The shaft links the last planet carrier of a gearbox to an overhung pinion, which must never work loose or gain play. z runs back from the shaft's front end.

- Pinion: a 74 mm hub meets the front end, and its 58.06 mm spigot enters by 22 mm.
- Lip seal: bore 100 mm, from z = 6.7 to 18.7. It is fitted from the front, on a sleeve that takes its lips over the pinion and up on the track.
- Two taper bearing cones, bore 85 mm and 23 mm wide, with a 10 mm spacer between them. The first starts at z = 20.
- Carrier: a male spline from z = 28 to 48, module 1.5, 36 teeth, 56.04 mm over its tips. The carrier's shoulder must seat on the rear cone at z = 76, not on the shaft.

A central screw clamps the stack with 80 kN. At peak the shaft carries 934 N m and 22 kN, acting 28.5 mm ahead of the front end. 1,500 a year.

Two needs conflict: the front must weld to the pinion, and the seal needs a hard track. So the shaft is turned from 16MnCr5 tube and case-hardened on the track only. A soft neck, 74 mm across and 4 mm long, keeps the weld clear of it. At the seam the wall is 7.5 mm, and 934 N m gives 934,000 / 47,400 = 20 MPa of shear.

The 100 mm flange does two jobs: its rim is the seal's track, with a 2.5 mm ramp for the lip, and its rear face is the front cone's shoulder. Track, journal and pinion seat are ground in one holding.

The spline is broached. The bore is 57 mm or more on both sides of it, so the tool passes through. Its 56 mm major diameter grips the carrier's tips and centres it. The shaft stops at 75.5 mm, short of the carrier's shoulder.

CAD program (CadQuery, mm):

```python
"""Output shaft."""

import math
import cadquery as cq

BREAK = 0.5
LEAD = 1
BEARING_GRIP = 0.015  # on a journal, k6
RAMP_L, RAMP_D = 2.5, 2  # leads a seal's lip up on its track
RELIEF_W = 2
UNDERCUT_R = 0.5
DRILL_POINT = 140
PRESSURE_ANGLE = 20  # DIN 867
PINION_HUB_D = 74
HUB_FILLET_R = 1.5
SPIGOT_D = 58
SPIGOT_L = 22
MAIN_BORE, MAIN_WIDTH = 85, 23  # ISO 355 taper roller bearing 32917
OUTPUT_SEAL_SHAFT = 100
RIB_W = 10
WELD_NECK_L, TRACK_L = 4, 16  # the neck keeps the beam clear of the flange, whose rim is the seal's track
INDEX_D, INDEX_R = 4, 45  # one index hole in the flange
INDEX_DEPTH = 6
SHAFT_SPLINE_MODULE, SHAFT_SPLINE_TEETH = 1.5, 36  # involute teeth, topped, without play on the flanks
SHAFT_SPLINE_D = 56
SHAFT_SPLINE_BORE = 52
SHAFT_SPLINE_L = 20
STUB_L = 48
SHAFT_END_GAP = 0.5
JOURNAL_Z = WELD_NECK_L + TRACK_L
STACK_END = JOURNAL_Z + 2 * MAIN_WIDTH + RIB_W
SHAFT_L = STACK_END - SHAFT_END_GAP
SHAFT_SPLINE_Z = STACK_END - STUB_L


def polar(r, degrees):
    return r * math.cos(math.radians(degrees)), r * math.sin(math.radians(degrees))


def flank(module, teeth, tip, dedendum, steps=4):
    """An involute from root to tip, as (radius, degrees from the middle of the tooth)."""
    r, normal = module * teeth / 2, math.radians(PRESSURE_ANGLE)
    base = r * math.cos(normal)
    half = math.pi / 2 / teeth + math.tan(normal) - normal
    root = r - module * dedendum
    first, last = (math.sqrt((x / base) ** 2 - 1) for x in (root, tip))
    rolls = [math.sqrt(first**2 + (last**2 - first**2) * k / steps) for k in range(steps + 1)]
    return [(base * math.hypot(1, t), math.degrees(half - t + math.atan(t))) for t in rolls]


def gear_outline(module, teeth, d, dedendum):
    """All teeth of a wheel, one of them on +x; the shaft's bore is cut with them, and their tips give the spline's major diameter."""
    side = flank(module, teeth, d / 2, dedendum)
    step, (root, foot), (tip, land) = 360 / teeth, side[0], side[-1]
    outline = cq.Workplane("XY").moveTo(*polar(root, -foot))
    for k in range(teeth):
        middle = k * step
        rising = [polar(r, middle - a) for r, a in side]
        falling = [polar(r, middle + a) for r, a in reversed(side)]
        outline = (
            outline.spline(rising[1:], includeCurrent=True)
            .threePointArc(polar(tip, middle), polar(tip, middle + land))
            .spline(falling[1:], includeCurrent=True)
            .threePointArc(polar(root, middle + step / 2), polar(root, middle + step - foot))
        )
    return outline.close()


hub_r = PINION_HUB_D / 2
track_r = OUTPUT_SEAL_SHAFT / 2
journal_r = (MAIN_BORE + BEARING_GRIP) / 2
floor_r = MAIN_BORE / 2 - UNDERCUT_R
spigot_r = SPIGOT_D / 2
bore_r = (SPIGOT_D - 1) / 2
spline_r = SHAFT_SPLINE_BORE / 2
spline_end = SHAFT_SPLINE_Z + SHAFT_SPLINE_L

shaft = (
    cq.Workplane("XZ")
    .moveTo(spigot_r + BREAK, 0)
    .lineTo(hub_r, 0)
    .lineTo(hub_r, WELD_NECK_L - HUB_FILLET_R)
    .tangentArcPoint((HUB_FILLET_R, HUB_FILLET_R))
    .lineTo(track_r - RAMP_D / 2, WELD_NECK_L)
    .lineTo(track_r, WELD_NECK_L + RAMP_L)
    .lineTo(track_r, JOURNAL_Z - BREAK)
    .lineTo(track_r - BREAK, JOURNAL_Z)
    # a run-out with round corners, at a shoulder that is loaded or hardened
    .lineTo(floor_r + UNDERCUT_R, JOURNAL_Z)
    .tangentArcPoint((-UNDERCUT_R, UNDERCUT_R))
    .lineTo(floor_r, JOURNAL_Z + RELIEF_W - UNDERCUT_R)
    .tangentArcPoint((UNDERCUT_R, UNDERCUT_R))
    .lineTo(journal_r, JOURNAL_Z + RELIEF_W)
    .lineTo(journal_r, SHAFT_L - LEAD)
    .lineTo(journal_r - LEAD, SHAFT_L)
    # the bore, from the far end back to the spigot
    .lineTo(bore_r + LEAD, SHAFT_L)
    .lineTo(bore_r, SHAFT_L - LEAD)
    .lineTo(bore_r, spline_end + 2.5)
    .lineTo(spline_r, spline_end)
    .lineTo(spline_r, SHAFT_SPLINE_Z)
    .lineTo(bore_r, SHAFT_SPLINE_Z - 2.5)
    .lineTo(bore_r, SPIGOT_L + 1.5)
    .lineTo(spigot_r, SPIGOT_L + 1)
    .lineTo(spigot_r, BREAK)
    .close()
    .revolve(360, (0, 0, 0), (0, 1, 0))
)

# a blind hole up into the flange, with the drill's point
point = INDEX_D / 2 / math.tan(math.radians(DRILL_POINT / 2))
index_hole = (
    cq.Workplane("XZ", origin=(0, -INDEX_R, WELD_NECK_L))
    .polyline([(0, 0), (INDEX_D / 2, 0), (INDEX_D / 2, INDEX_DEPTH), (0, INDEX_DEPTH + point)])
    .close()
    .revolve(360, (0, 0, 0), (0, 1, 0))
)
shaft = shaft.cut(index_hole)

teeth = gear_outline(SHAFT_SPLINE_MODULE, SHAFT_SPLINE_TEETH, SHAFT_SPLINE_D, dedendum=0.8).extrude(SHAFT_L)
result = shaft.cut(teeth, clean=False)
```
